Inside a waitress-shaped robot, the skirt's top and the torso's lower edge need fixing to a 30 mm square steel column. Heights are from the floor, other sizes from the column's axis. The skirt has four M4 screws at 812 mm, at 35 and 118 degrees to each side of straight ahead, seen from a point 79 mm ahead; it is about 275 mm wide and 255 mm deep there. The torso leans back 12 degrees and has four M4 screws at about 860 to 890 mm, at 65 and 150 degrees, seen from 71 mm ahead; it is about 204 mm wide and 175 mm deep. An M18 ultrasonic sensor looks straight ahead at 720 mm, held about 218 mm ahead. A cable loom 22 mm thick climbs 38 mm ahead. A guest's push of 60 N may reach any one screw. The shells' positions must be true to the column's foot. Yearly need: 200.

Nine fixing points surround one column, at different heights and slopes. One laser-cut sheet with bent arms reaches all of them, where separate brackets would each add a weld and an error.

I use 4 mm S235, which welds to the column and takes M4 threads. A 120 mm disc joins the arms. Four arms bend down to the skirt, four up to the torso, and each ends parallel to the wall that it holds. A wider ninth arm, 34 mm, drops to the sensor and has an 18.5 mm hole.

The torso arms are 16 mm wide. A 60 N push about 50 mm above the sheet gives 3,000 N mm on 42.7 mm³, or 70 MPa.

A 30.4 mm square opening slips over the column, and a 28 mm hole takes the loom's grommet. The eight threads are cut after welding, in a jig on the column's foot, so that welding distortion does not move them.

The model, in build123d:

```python
"""Waist plate. A spider: four arms hold the skirt, four the torso, and one the ultrasonic sensor. It is tapped after welding, from the column's foot.

The origin lies on the floor, 120 mm ahead of the column's axis; the robot faces -y and its left side is +x.
"""

import math
from collections import namedtuple
from functools import cache
from build123d import *

SPOKES, TIP = 32, 25  # points round a section; an end smaller than TIP is a shut tip
BOND, COAT = 0.15, 0.1  # glue line, and room for the paint under a screw or a bracket
SKIRT = [
    (0, 262, -260, 246, -6, 2),
    (100, 254, -256, 240, -7, 2),
    (200, 244, -250, 231, -9, 2),
    (380, 225, -234, 217, -8, 2),
    (540, 205, -203, 203, 0, 2),
    (640, 185, -171, 192, 11, 2),
    (760, 153, -113, 176, 31, 2),
    (840, 130, -70, 164, 47, 2),
    (935, 103, -17, 152, 62, 2),
]
SKIRT_WALL, FRONT_WALL = 3, 4
SEAM = [(-30, 64), (300, 65), (520, 66), (760, 70), (935, 68)]  # height, and degrees from the front at which the front panel ends
FRONT_LIFT = FRONT_WALL + BOND  # the front panel laps over the side panels
LEAN = 12  # the torso leans back, and is parted along that lean
SHOULDER = Vector(184, 120, 1215)
TORSO_PLANE = Plane((0, SHOULDER.Y, SHOULDER.Z), x_dir=(1, 0, 0), z_dir=(0, math.sin(math.radians(LEAN)), math.cos(math.radians(LEAN))))
TORSO = [  # in the leaning axes, from the shoulders
    (-375, 102, -79, 103, 0, 2),
    (-340, 102, -77, 98, 0, 2),
    (-305, 102, -75, 92, 0, 2),
    (-260, 103, -73, 91, 0, 2.1),
    (-210, 108, -74, 98, 0, 2.4),
    (-160, 117, -80, 108, 0, 2.7),
    (-110, 126, -90, 116, 0, 3),
    (-60, 132, -101, 119, 0, 3.2),
    (-20, 135, -98, 116, 0, 3.3),
    (10, 135, -83, 110, 0, 3.2),
    (35, 128, -63, 103, 0, 2.9),
    (52, 112, -49, 96, 0, 2.6),
    (68, 82, -38, 88, 0, 2.3),
    (85, 57, -31, 77, 0, 2.1),
    (102, 51, -29, 71, 0, 2),
]
TORSO_WALL, TORSO_DRAFT = 3, 0.06
Deck = namedtuple("Deck", "z t r")
TAB_PLAY = 0.3
TAB_W = 16
WAIST_SCREW_Z, WAIST_SCREWS = 812, (35, -35, 118, -118)
TORSO_SCREW_AT, TORSO_SCREWS = -342, (65, -65, 150, -150)
GUIDE_Y = -215
BARREL_D = 18
HEM_SONAR_Z, HEM_SONAR_X, KNEE_SONAR_Z, UPPER_SONAR_Z, REAR_SONAR = 100, 140, 182, 720, 168  # the last in degrees from the front
FRONT_SONARS = {"left": (HEM_SONAR_X, HEM_SONAR_Z), "right": (-HEM_SONAR_X, HEM_SONAR_Z), "middle": (0, HEM_SONAR_Z), "knee": (0, KNEE_SONAR_Z), "upper": (0, UPPER_SONAR_Z)}
DECK_SONARS = {"left": 38, "right": 38, "knee": 18, "left rear": 22, "right rear": 22}  # sensors that other parts hold: how far the tab stands behind the window
UPPER_SONAR, SONAR_ARM = 40, (-16, 756)  # its arm bends down at this y, and upright at this z
SENSOR_TAB_W = 34
GROMMET_HOLE = 28
WAIST_WAY = (0, 82)
COLUMN_W, COLUMN_WALL = 30, 2
WAIST_PLATE = Deck(835, 4, 60)
WAIST_Y = 62


def eased(rows, count):
    """Rows at even steps on smooth curves through the given ones."""
    steps = [math.dist(a[:4], b[:4]) for a, b in zip(rows, rows[1:])]
    rates = [[(v - u) / h for u, v in zip(a, b)] for a, b, h in zip(rows, rows[1:], steps)]
    slopes = [rates[0], *([(p * g + q * h) / (h + g) for p, q in zip(a, b)] for a, b, h, g in zip(rates, rates[1:], steps, steps[1:])), rates[-1]]
    out = []
    for i in range(count):
        s, k = i * sum(steps) / (count - 1), 0
        while k < len(steps) - 1 and s > steps[k]:
            s, k = s - steps[k], k + 1
        t, h = s / steps[k], steps[k]
        out.append([(1 + 2 * t) * (1 - t) ** 2 * a + t * (1 - t) ** 2 * h * p + t * t * (3 - 2 * t) * b + t * t * (t - 1) * h * q
                    for a, b, p, q in zip(rows[k], rows[k + 1], slopes[k], slopes[k + 1])])
    return out


def oval(n):
    """Points round a unit superellipse."""
    turns = [(math.cos(k * math.tau / SPOKES), math.sin(k * math.tau / SPOKES)) for k in range(SPOKES)]
    return [(c / (r := (abs(c) ** n + abs(s) ** n) ** (1 / n)), s / r) for c, s in turns]


def level_rings(rows, count, x=0, draft=0):
    """Level sections, each starting at the front; with draft, both halves lean in from the widest line."""
    return [[Vector(x + half * s * (1 - draft * abs(c) * (1 - abs(c))), mid - c * (mid - front if c > 0 else back - mid), z) for c, s in oval(n)]
            for z, half, front, back, mid, n in eased(rows, count)]


def inset_rings(rings, inset):
    """The sections moved inward, square to the surface; inset is a size or a function of the place."""
    out, last = [], len(rings) - 1
    for k, ring in enumerate(rings):
        before, after = rings[max(k - 1, 0)], rings[min(k + 1, last)]
        normals = [(ring[(j + 1) % SPOKES] - ring[j - 1]).cross(after[j] - before[j]).normalized() for j in range(SPOKES)]
        points = [p - n * (inset(p) if callable(inset) else inset) for p, n in zip(ring, normals)]
        if k in (0, last):
            square = (ring[SPOKES // 4] - ring[0]).cross(ring[SPOKES // 2] - ring[0])
            tip = k and not callable(inset) and (ring[SPOKES // 2] - ring[0]).length < TIP
            end = Plane(ring[0], z_dir=square).offset(-inset) if tip else Plane(sum(points, Vector()) / SPOKES, z_dir=square)
            points = [end.intersect(Axis(p, p - q)) for p, q in zip(points, out[-1])] if tip else [p.project_to_plane(end) for p in points]
        out.append(points)
    return out


def lofted(rings, inset=0):
    return Solid.make_loft([Wire([Edge.make_spline(ring, periodic=True, parameters=list(range(SPOKES + 1)))]) for ring in inset_rings(rings, inset)])


SKIRT_RINGS = level_rings(SKIRT, 14)
TORSO_RINGS = [[TORSO_PLANE.from_local_coords(p) for p in ring] for ring in level_rings(TORSO, 36, draft=TORSO_DRAFT)]


@cache
def skirt(inset=0):
    return lofted(SKIRT_RINGS, inset)


@cache
def torso(inset=0):
    return lofted(TORSO_RINGS, inset)


def spot(body, inside, way):
    """Where a line from inside leaves a body: a plane on its surface, with z outward and x level."""
    point, normal = max(body.find_intersection_points(Axis(inside, way)), key=lambda hit: hit[0].dot(Vector(way)))
    normal = normal if normal.dot(Vector(way)) > 0 else -normal
    return Plane(point, x_dir=Vector(0, 0, 1).cross(normal), z_dir=normal)


def bearing_of(degrees):
    """The level direction so many degrees from the front toward the robot's left."""
    return Vector(math.sin(math.radians(degrees)), -math.cos(math.radians(degrees)), 0)


SKIRT_ROWS = eased(SKIRT, 400)


def skirt_row(z):
    return min(SKIRT_ROWS, key=lambda row: abs(row[0] - z))


def skirt_spot(z, degrees, inset=0):
    return spot(skirt(inset), (0, skirt_row(z)[4], z), bearing_of(degrees))


def torso_spot(along, degrees, inset=0):
    return spot(torso(inset), TORSO_PLANE.offset(along).origin, TORSO_PLANE.from_local_coords(bearing_of(degrees)) - TORSO_PLANE.origin)


def seated(plane, body, radius, pick):
    """Where a flat ring comes to lie on a curved wall: pick is max from outside, min from inside."""
    starts = [plane.from_local_coords((radius * c, radius * s, -12)) for c, s in oval(2)[::8]]
    return plane.offset(pick(min((plane.to_local_coords(p).Z for p, _ in body.find_intersection_points(Axis(start, plane.z_dir))), key=abs) for start in starts))


UP = (0, 0, 1)
AHEAD = (0, -1, 0)
LEFT, RIGHT = SIDES = (1, -1)
Bore = namedtuple("Bore", "mouth d depth how sink", defaults=("drill", 0))  # how: drill, tap, ream or slot


def facing(point, out=UP):
    out = Vector(out).normalized()
    return Plane(point, x_dir=(1, 0, 0) if abs(out.Z) > 0.999 else Vector(UP).cross(out), z_dir=out)


def drills(holes):
    """What a list of holes takes out of a piece."""
    cutters = []
    for mouth, d, depth, _, sink in holes:
        rim = [(sink / 2, 3), (sink / 2, 0), (d / 2, (d - sink) / 2)] if sink else [(d / 2, 3)]
        section = Face(Wire.make_polygon([(r, 0, z) for r, z in [(0, 3), *rim, (d / 2, -depth), (0, -depth)]]))
        cutters.append(Solid.revolve(section, 360, Axis.Z).moved(mouth.location))
    return cutters


def sheet_section(line, t, radius):
    """The section of a bent sheet, from the corners of its middle line."""
    corners = [Vector(p) for p in line]
    ways = [(b - a).normalized() for a, b in zip(corners, corners[1:])]
    lefts = [Vector(-w.Y, w.X) for w in ways]
    mitres = [lefts[0], *((a + b) / (1 + a.dot(b)) for a, b in zip(lefts, lefts[1:])), lefts[-1]]
    faces = {side: [p + m * side * t / 2 for p, m in zip(corners, mitres)] for side in SIDES}
    with BuildSketch() as section:
        Polygon(*faces[RIGHT], *faces[LEFT][::-1], align=None)
        for k in range(1, len(corners) - 1):
            inside = LEFT if ways[k - 1].cross(ways[k]).Z > 0 else RIGHT
            for side in SIDES:
                fillet(section.vertices().sort_by_distance(faces[side][k])[0], radius if side == inside else radius + t)
    return section.sketch


def tab(deck, face, width, past, root=30):
    """An arm of a deck, bent up or down so that its outside lies in a plane, and ending so far past that plane's origin."""
    outward = Vector(face.z_dir.X, face.z_dir.Y, 0).normalized()
    side = Plane((face.origin.X, face.origin.Y, 0), x_dir=outward, z_dir=outward.cross(Vector(UP)))
    middle, slope = side.to_local_coords(face.offset(-deck.t / 2).origin), side.to_local_coords(side.origin + face.y_dir)
    corner = middle + slope * ((deck.z + deck.t / 2 - middle.Y) / slope.Y)
    with BuildPart() as lug:
        with BuildSketch(side):
            add(sheet_section([corner - Vector(root, 0), corner, middle + (middle - corner).normalized() * past], deck.t, deck.t + 1))
        extrude(amount=width / 2, both=True)
    return lug.part


def lift_at(degrees):
    """The inset of the skirt's outside: the front panel stands proud."""
    return -FRONT_LIFT if abs(degrees) < SEAM[0][1] else 0


def skirt_fixing(z, degrees, width, lapped=False):
    """The plane of a screw's head on the skirt, and that of the tab behind it."""
    outside = skirt_spot(z, degrees, lift_at(degrees))
    inside = -BOND if lift_at(degrees) and not lapped else SKIRT_WALL
    return outside, seated(outside, skirt(inside + TAB_PLAY), width / 2, min)


WAIST_FIXINGS = [skirt_fixing(WAIST_SCREW_Z, a, TAB_W) for a in WAIST_SCREWS]
TORSO_FIXINGS = [(p := torso_spot(TORSO_SCREW_AT, a, -COAT), seated(p, torso(TORSO_WALL + TAB_PLAY), TAB_W / 2, min)) for a in TORSO_SCREWS]
FRONT_WINDOWS = {name: facing(spot(skirt(-FRONT_LIFT), (x, 0, z), AHEAD).origin, AHEAD) for name, (x, z) in FRONT_SONARS.items()}
REAR_WINDOWS = {name: facing(skirt_spot(HEM_SONAR_Z, side * REAR_SONAR).origin, bearing_of(side * REAR_SONAR)) for name, side in (("left rear", LEFT), ("right rear", RIGHT))}
SENSOR_TABS = {**{name: {**FRONT_WINDOWS, **REAR_WINDOWS}[name].offset(-behind) for name, behind in DECK_SONARS.items()},
               "middle": facing((0, GUIDE_Y, HEM_SONAR_Z), AHEAD), "upper": FRONT_WINDOWS["upper"].offset(-UPPER_SONAR)}


def tapped(places, d, depth):
    return [Bore(p, d, depth, "tap") for p in places]


WAIST_PLATE_HOLES = tapped([behind for _, behind in WAIST_FIXINGS + TORSO_FIXINGS], 4, WAIST_PLATE.t)

middle = Vector(0, WAIST_Y, WAIST_PLATE.z)
with BuildPart() as plate:
    with BuildSketch(Plane.XY.offset(WAIST_PLATE.z)):
        with Locations((0, WAIST_Y)):
            Circle(WAIST_PLATE.r)
        with Locations((0, SHOULDER.Y)):
            RectangleRounded(COLUMN_W + 18, COLUMN_W + 24, 6)
    extrude(amount=WAIST_PLATE.t)
    for _, behind in WAIST_FIXINGS + TORSO_FIXINGS:
        add(tab(WAIST_PLATE, behind, TAB_W, 8, math.dist(tuple(behind.origin)[:2], tuple(middle)[:2]) - 45))
    with BuildSketch(Plane.YZ):
        flat, upright = WAIST_PLATE.z + WAIST_PLATE.t / 2, SENSOR_TABS["upper"].origin.Y + WAIST_PLATE.t / 2
        add(sheet_section([(WAIST_Y, flat), (SONAR_ARM[0], flat), (upright, SONAR_ARM[1]), (upright, UPPER_SONAR_Z - SENSOR_TAB_W / 2)], WAIST_PLATE.t, WAIST_PLATE.t + 1))
    extrude(amount=SENSOR_TAB_W / 2, both=True)
    with BuildSketch(Plane.XY.offset(WAIST_PLATE.z)):
        with Locations((0, SHOULDER.Y)):
            RectangleRounded(COLUMN_W + 0.4, COLUMN_W + 0.4, 2 * COLUMN_WALL)
        with Locations(WAIST_WAY):
            Circle(GROMMET_HOLE / 2)
    extrude(amount=WAIST_PLATE.t, mode=Mode.SUBTRACT)
    add(drills([*WAIST_PLATE_HOLES, Bore(SENSOR_TABS["upper"], BARREL_D + 0.5, WAIST_PLATE.t)]), mode=Mode.SUBTRACT)

result = plate.part
```
